Design the crossbar of a robot's wrist fork, on which the servo that rolls the hand stands. The origin is the middle of the underside, with x along the wrist's axis, which lies 31 mm below.
- Cheek seats at x = ±46, 42 mm wide, from z = 0 to 8. Each has three M3 clearance holes at z = 4, y = 0 and ±15.
- Servo on top: 42 mm square, with a boss 17.95 mm across and 2 mm high, and four M3 threads, 7 mm deep, on a 30 mm circle at 45°. It is screwed on from below.
- The wrist's own servo holder turns underneath. Its corners come to 30.2 mm from the axis.
- Torque up to 7.7 N m about x, from one cheek only.

Two a year.

Only 0.8 mm is free between the underside and the holder that turns beneath it, so nothing may stand out there. That settles the screws: four M3 with their heads in counterbores 3.2 mm deep. They leave 4.8 mm of metal under the heads, and M3 × 10 screws then reach 5.2 mm into the servo's 7 mm threads.

The bar is milled from aluminium, 92 × 42 × 8 mm, and so fills both cheek seats. An 18 mm hole takes the servo's boss. Beside it two strips of 12 × 8 mm are left, and 7.7 N m of twist puts about 22 MPa of shear in them. The four servo screws see 7700 / (4 × 10.6) = 182 N each.

Each end has three M3 threads, 7.5 mm deep, in the middle of the thickness. The bar is otherwise left solid.

The model, in build123d:

```python
"""Wrist bridge."""

from functools import cache
from math import cos, radians, sin
from build123d import *

class Small:
    """Faces of the 42 mm servo modules, and what is bolted to them."""
    side, corner, disc, circle, pilot, across = 42, 3, 36, 30, 18, 12
    floor, flange, hub, window = 8, 37, 23.5, 25


LEN_200, LEN_100, LEN_20 = 126, 108, 84
IDLER_GAP = 6
SHOULDER_HALF, ELBOW_HALF, WRIST_HALF = ((length + IDLER_GAP) / 2 for length in (LEN_200, LEN_100, LEN_20))
CBORE_D, CBORE_H = 6, 3.2
CHEEK_STEP = 1
WRIST_BRIDGE_AT, WRIST_BRIDGE_T, WRIST_BRIDGE_HOLES = 31, 8, (-15, 0, 15)
CLEAR = {3: 3.4, 4: 4.5, 6: 6.6}
PITCH = {3: 0.5, 4: 0.7, 6: 1}
TAP_DEPTH = {3: 7.5, 4: 9}
UP = (Align.CENTER, Align.CENTER, Align.MIN)
DOWN = (Align.CENTER, Align.CENTER, Align.MAX)
X = Vector(1, 0, 0)
Z = Vector(0, 0, 1)


def at(point, normal=Z):
    """A place on a face; its z points out of the face."""
    return Location(Plane(origin=tuple(point), z_dir=tuple(normal)))


def ring(d, count, start=0):
    return [(d / 2 * cos(radians(start + k * 360 / count)), d / 2 * sin(radians(start + k * 360 / count))) for k in range(count)]


def drill_depth(d, depth):
    return depth + 2 * PITCH[d]


@cache
def tapped(d, depth):
    """What a drill and a tap take out of a blind hole."""
    with BuildPart() as hole:
        Cylinder(d / 2, depth, align=DOWN)
        Cylinder((d - PITCH[d]) / 2, drill_depth(d, depth), align=DOWN)
    return hole.part


class WristFork:
    module, offset, start, thick, width, holes, screw = Small, 0, WRIST_BRIDGE_AT, WRIST_BRIDGE_T, Small.side, WRIST_BRIDGE_HOLES, 3


def bridge_ends(f, half):
    return [at((s * (half + CHEEK_STEP), y, f.thick / 2), X * s) for s in (1, -1) for y in f.holes]


with BuildPart() as bridge:
    Box(2 * (WRIST_HALF + CHEEK_STEP), Small.side, WRIST_BRIDGE_T, align=UP)
    Hole(Small.pilot / 2)
    with Locations(*[at((*p, 0), -Z) for p in ring(Small.circle, 4, 45)]):
        CounterBoreHole(CLEAR[3] / 2, CBORE_D / 2, CBORE_H)
    with Locations(*bridge_ends(WristFork, WRIST_HALF)):
        add(tapped(3, TAP_DEPTH[3]), mode=Mode.SUBTRACT)

result = bridge.part
```
